The twin lamp of a sewer crawler needs a front that holds its two windows and seals its two LEDs. The housing offers a step 5.5 mm deep and 72 mm wide; from the line through both LED axes it reaches 12.8 mm down to a sill and 12.2 mm up to the housing's top, whose corners are bevelled 6 mm. The axes lie 21 mm either side of the middle, where one M4 thread is the only fixing. Round each 20 mm collimator the housing carries an O-ring of 20.5 x 1 mm, in a groove 0.75 mm deep. The windows are sapphire discs, 20 mm across and 2 mm thick. The front scrapes past roots and rubble, under up to 10 m of water; 300 a year.

One screw in the middle must press two seals that lie 21 mm away, so stiffness decides the material. Stainless 303 bends about a third as much as aluminium of the same thickness, and its bare surface stands scraping. It is milled from flat bar.

The piece fills the step: 72 mm wide, 24.9 mm high and 5.5 mm thick. It seats metal to metal, so the groove alone sets the O-rings' squeeze at 25 %.

Each window is bonded into a 20.2 mm seat, 2.8 mm deep, and so lies 0.8 mm below the front, away from rubble. Behind it an 18 mm opening leaves a 1 mm ledge, and water pushes the glass onto that ledge with about 31 N. The M4 head is countersunk flush. Bevels of 4.6 mm follow the windows, and a shallow scallop dips between them.

CAD program (build123d, mm):

```python
"""Lamp face. It looks toward -Y, with its front at Y = 0 and Z up. Its origin is the middle of the housing's lower front edge, 19.8 below the line through the LED axes."""

import math
from build123d import *

EYE_RIM = 11.4
SCALLOP_R = 21
LAMP = (72, 98, 32)
LAMP_BEVEL = 6
LAMP_SILL = 7
LAMP_FACE = 5.5
LAMP_EYE = (21, 19.8)
GLASS_D = 20
GLASS = 2
FACE_BEVEL, FACE_CORNER, FACE_RIM_X = 4.6, 4, 22.5
CLEAR = {2: 2.4, 2.5: 2.9, 3: 3.4, 4: 4.5, 5: 5.5}


def sin(a):
    return math.sin(math.radians(a))


def on(face, level, points=((0, 0),)):
    """Places on the face that looks along an axis, at that level; points give the other two coordinates, in the order x, y, z."""
    turn = {"+X": (0, 90, 0), "-X": (0, -90, 0), "+Y": (-90, 0, 0), "-Y": (90, 0, 0), "+Z": (0, 0, 0), "-Z": (180, 0, 0)}[face]
    k = "XYZ".index(face[1])
    return [Pos(*p[:k], level, *p[k:]) * Rot(*turn) for p in points]


def turned(profile):
    """The solid of a closed (radius, z) profile about Z."""
    return Solid.revolve(Face(Wire.make_polygon([(r, 0, z) for r, z in profile])), 360, Axis.Z)


def cut(places, *profile):
    """Sinks a round hole at each place: (diameter, depth) from the mouth down."""
    steps = [(d / 2, -depth) for d, depth in profile]
    with Locations(*places):
        add(turned([(0, steps[0][1]), *steps, *([(0, steps[-1][1])] if steps[-1][0] else [])]), mode=Mode.SUBTRACT)


def seat(places, d, depth, *below, lead=0.4):
    """A bore with a lead-in and a flat shoulder."""
    cut(places, (d + 2 * lead, 0), (d, lead), (d, depth), *below)


def countersink(places, m, depth):
    """For ISO 10642."""
    cut(places, (2.24 * m, 0), (CLEAR[m], (2.24 * m - CLEAR[m]) / 2), (CLEAR[m], depth))


def belt(*circles):
    """The face inside a taut line round circles (x, y, radius), anticlockwise; a negative radius lies outside, 0 is a corner."""
    runs = []
    for (x0, y0, r0), (x1, y1, r1) in zip(circles, circles[1:] + circles[:1]):
        a = math.atan2(y1 - y0, x1 - x0) - math.asin(max(-1, min(1, round((r1 - r0) / math.hypot(x1 - x0, y1 - y0), 12)))) - math.pi / 2
        runs.append((Vector(x0 + r0 * math.cos(a), y0 + r0 * math.sin(a)), Vector(x1 + r1 * math.cos(a), y1 + r1 * math.sin(a)), a))
    edges = []
    for (x, y, r), (_, arrive, a0), (leave, end, a1) in zip(circles, runs[-1:] + runs, runs):
        if r:
            half = a0 + ((a1 - a0) % math.tau if r > 0 else -((a0 - a1) % math.tau)) / 2
            edges.append(Edge.make_three_point_arc(arrive, (x + r * math.cos(half), y + r * math.sin(half)), leave))
        if (end - leave).length > 1e-4:
            edges.append(Edge.make_line(leave, end))
    return Face(Wire(edges))


def rounded(*corners):
    """The face of an anticlockwise polygon whose corners (x, y, radius) are rounded."""
    circles = []
    for before, (x, y, r), after in zip(corners[-1:] + corners, corners, corners[1:] + corners[:1]):
        u, v = (Vector(p[0] - x, p[1] - y).normalized() for p in (before, after))
        centre = Vector(x, y) + (u + v).normalized() * (r / sin(u.get_angle(v) / 2)) if r else Vector(x, y)
        circles.append((centre.X, centre.Y, r if v.cross(u).Z > 0 else -r))
    return belt(*circles)


def mirrored(*half):
    """Corners of the +X half, from the bottom up, and their mirror images."""
    return (*half, *((-x, y, r) for x, y, r in reversed(half)))


def pad(face, plane, low, high, mode=Mode.ADD):
    """Extrudes a flat outline between two levels of a plane."""
    add(Solid.extrude(plane.offset(low) * face, plane.z_dir * (high - low)), mode=mode)


ACROSS = Plane(origin=(0, 0, 0), x_dir=(1, 0, 0), z_dir=(0, -1, 0))  # x and z; its levels are -y


def eye_block(outline, eyes, top, face, back, bevel):
    """A block for two windows side by side, from a level of its face to that of its back. The bevel follows the windows, and a scallop dips between them."""
    out = "+Y" if face > back else "-Y"
    low, high = sorted((-face, -back))
    pad(belt(*((x, z, EYE_RIM + bevel) for x, z in eyes)), ACROSS, low, high)
    chamfer(faces().sort_by(Axis.Y)[-1 if face > back else 0].edges(), bevel)
    pad(outline, ACROSS, low, high, Mode.INTERSECT)
    cut(on(out, face, [scallop_centre(top)]), (2 * (SCALLOP_R + bevel), 0), (2 * SCALLOP_R, bevel))


def scallop_centre(top):
    return 0, top + SCALLOP_R + 0.5


def lamp_section(*foot):
    """Up from the corners of its lower edge."""
    half, high = LAMP[0] / 2, LAMP[2]
    return rounded(*mirrored(*foot, (half, high - LAMP_BEVEL, 3), (half - LAMP_BEVEL, high, 3)))


LAMP_EYES = [(k * LAMP_EYE[0], LAMP_EYE[1]) for k in (-1, 1)]

half, low = LAMP[0] / 2, LAMP_SILL + 0.1
with BuildPart() as face:
    eye_block(lamp_section((half - FACE_CORNER, low, 3), (half, low + FACE_CORNER, 3)), [(k * FACE_RIM_X, LAMP_EYE[1]) for k in (-1, 1)], LAMP[2], 0, LAMP_FACE, FACE_BEVEL)
    seat(on("-Y", 0, LAMP_EYES), GLASS_D + 0.2, GLASS + 0.8, (18, GLASS + 0.8), (18, LAMP_FACE), lead=0.6)
    countersink(on("-Y", 0, [(0, LAMP_EYE[1])]), 4, LAMP_FACE)

result = face.part
```
